Please design the front cover of a four-pole contactor's arc chambers. Three poles each break 27 A at 480 V in two places, and sometimes a starting current of 162 A. The hot gas must leave upward and downward, never toward the operator in front.

The datum is the middle of the contact block's front face: X right, Y up, Z forward. The block is 91.8 mm wide. Its chambers lie at X ±11 and ±33. They are 19.6 mm wide at the front, narrow by 1° a side, and are open at their upper and lower ends. The fixed contacts' faces are at Z −22. Moving parts come forward to Z −1.1.

Inside the chambers, Y 31.3 to 35 is free, above and below the middle. The terminal screws at Y ±40, with 8 mm heads, must stay within reach when the cover is on. Two 4.2 mm screws at X ±49 clamp cover and block to the base. We make 20,000 contactors a year.

Arcs burn right behind this cover, so it is compression moulded in BMC. This glass-filled thermoset does not melt and resists tracking.

A flat plate, 3 mm thick, closes all four chambers from the front. From it hang eight baffles at Y ±33, one for each chamber end. They reach back 18 mm and leave a vent 4 mm high over each fixed contact. Most of the gas leaves there, toward the upper and lower ends.

The baffles are 18.8 mm wide at the root and taper by 1° like the chambers, so they keep 0.4 mm a side all the way down. The same taper lets them leave the mould, which opens straight. At 2.4 mm thick they fit between the screw heads inside and the terminals outside.

The plate ends at Y ±34.5, so a screwdriver reaches the terminal screws. Two ears carry the 4.8 mm holes for the clamping screws. A panel of 60 × 36 mm is sunk 0.5 mm into the front.

The part in OpenSCAD (millimetres):

```openscad
// Arc cover. Its baffles shut each chamber but for a vent over the fixed contact.
// Here z counts from the back of the contactor's base: the brief's datum, the block's front face, lies at z = COVER_Z.

$fn = 96;

DECK = 3;
DRAFT = 1;
CLEAR = 4.8;  // clearance hole for a 4.2 screw
POLE = 22;
POLES = [for (k = [0:3]) POLE * (k - 1.5)];  // three phases, then the auxiliary pole
BODY_W = 93;
BODY_LUGS = [for (s = [-1, 1]) [s * 49, 0]];
BODY_LUG_D = 11;
COVER_PANEL = [60, 36];
BLOCK_Z = 56;
FLOOR_Z = 66;
COVER_Z = 90;
BAFFLE_Y = 33;
VENT_H = 6;
eps = 0.01;

function lean(height, draft = DRAFT) = height * tan(draft);

// Rounded plate; with draft it narrows toward the top.
module pad(size, r, height, draft = 0) {
    hull()
        for (x = [-1, 1], y = [-1, 1])
            translate([x * (size[0] / 2 - r), y * (size[1] / 2 - r), 0])
                cylinder(h = height, r1 = r, r2 = r - lean(height, draft));
}

// Hangs below z = 0, where it has its full size, and narrows downward; its root reaches into the deck.
module baffle(size, height, root = 1) {
    top = [for (s = size) s + 2 * lean(root)];
    tip = [for (s = size) s - 2 * lean(height)];
    translate([0, 0, root])
        mirror([0, 0, 1])
            linear_extrude(height = height + root, scale = [tip[0] / top[0], tip[1] / top[1]])
                square(top, center = true);
}

shrink = 2 * lean(COVER_Z - BLOCK_Z);

difference() {
    union() {
        translate([0, 0, COVER_Z])
            pad([BODY_W - shrink, 2 * BAFFLE_Y + 3], 2, DECK, DRAFT);

        for (p = BODY_LUGS)
            translate([p[0], p[1], COVER_Z])
                pad([BODY_LUG_D - shrink, BODY_LUG_D - shrink], 2.4, DECK, DRAFT);

        for (x = POLES, s = [1, -1])
            translate([x, s * BAFFLE_Y, COVER_Z])
                baffle([POLE - 3.2, 2.4], COVER_Z - FLOOR_Z - VENT_H);
    }

    translate([0, 0, COVER_Z + DECK - 0.5])
        pad(COVER_PANEL, 3, 0.5 + eps);

    for (p = BODY_LUGS)
        translate([p[0], p[1], COVER_Z - eps])
            cylinder(h = DECK + 2 * eps, d = CLEAR);
}
```
